- Keeps the handles of a rivet tool closed in the toolbox.
- Datum: centre of a 3.5 mm hole through a 9 mm thick soft lug on the fixed handle. The piece hinges here.
- Lever grip: 19.6 mm wide, its back edges rounded to 4 mm. A round-bottomed notch across each of these edges, 1.7 mm wide and about 0.7 mm deep, takes the piece. Its back lies about 38 mm from the datum, along a line leaning 14.5° toward the tool's pivot.
- Load: the handle spring lifts the grip with about 3.5 N.
- Squeezing the handles lowers the grip by about 7 mm. The piece must then swing clear over the handle's end.
- It is fitted by hand, without tools, after everything else, and must not fall out of the lug.
- Damp storage; 100,000 a year.

The load is only a few newtons, so a bent wire is enough. I use 1.6 mm spring steel, bent flat and nickel plated. Spring steel lets the two ends be pulled apart over the 9 mm lug and snap into its hole, where they face each other 0.6 mm apart.

The neck is 13.5 mm between wire centres, which leaves about 1.5 mm beside the lug. Each end reaches about 4 mm into the hole, so the loop cannot shift far enough sideways to drop one out.

Above the neck it widens to 23.5 mm, or 21.9 mm clear inside, and passes the 19.6 mm grip. It is 39 mm long. Its top corners have an 11 mm radius, so the top is nearly a half circle that bears in the notches of the grip's two rounded shoulders and centres itself. The other bends have a 3.2 mm radius, twice the wire's thickness.

The model, in CadQuery:

```python
"""Lock loop. Flat in xy; its two ends face each other at the origin, inside the lug.

y points to the lever grip. When latched, the wire is drawn against the side of the hole,
so the origin lies 0.95 mm from the hole's centre, toward the lever grip.
"""

import math

import cadquery as cq

LOOP_WIRE = 1.6
LOOP_W = 23.5
LOOP_NECK_W = 13.5
LOOP_L = 39
LOOP_NECK, LOOP_SHOULDER, LOOP_BEND, LOOP_TOP_BEND, LOOP_GAP = 9, 15, 3.2, 11, 0.6
LOOP_HALF = [(LOOP_GAP / 2, 0, 0), (LOOP_NECK_W / 2, 0, LOOP_BEND), (LOOP_NECK_W / 2, LOOP_NECK, LOOP_BEND),
             (LOOP_W / 2, LOOP_SHOULDER, LOOP_BEND), (LOOP_W / 2, LOOP_L, LOOP_TOP_BEND)]


def rounded_path(corners):
    """Open polyline through (x, y, bend radius) corners."""
    points = [cq.Vector(x, y) for x, y, _ in corners]
    path = cq.Workplane("XY").moveTo(points[0].x, points[0].y)
    for before, corner, after, (_, _, r) in zip(points, points[1:], points[2:], corners[1:]):
        u = (before - corner).normalized()
        v = (after - corner).normalized()
        setback = r / math.tan(u.getAngle(v) / 2)
        start = corner + u * setback
        end = corner + v * setback
        path = path.lineTo(start.x, start.y).tangentArcPoint((end.x, end.y), relative=False)
    return path.lineTo(points[-1].x, points[-1].y).wire()


wire = LOOP_WIRE

corners = LOOP_HALF + [(-x, y, r) for x, y, r in LOOP_HALF[::-1]]
path = rounded_path(corners)

result = cq.Workplane("YZ", origin=(LOOP_GAP / 2, 0, 0)).circle(wire / 2).sweep(path)
```
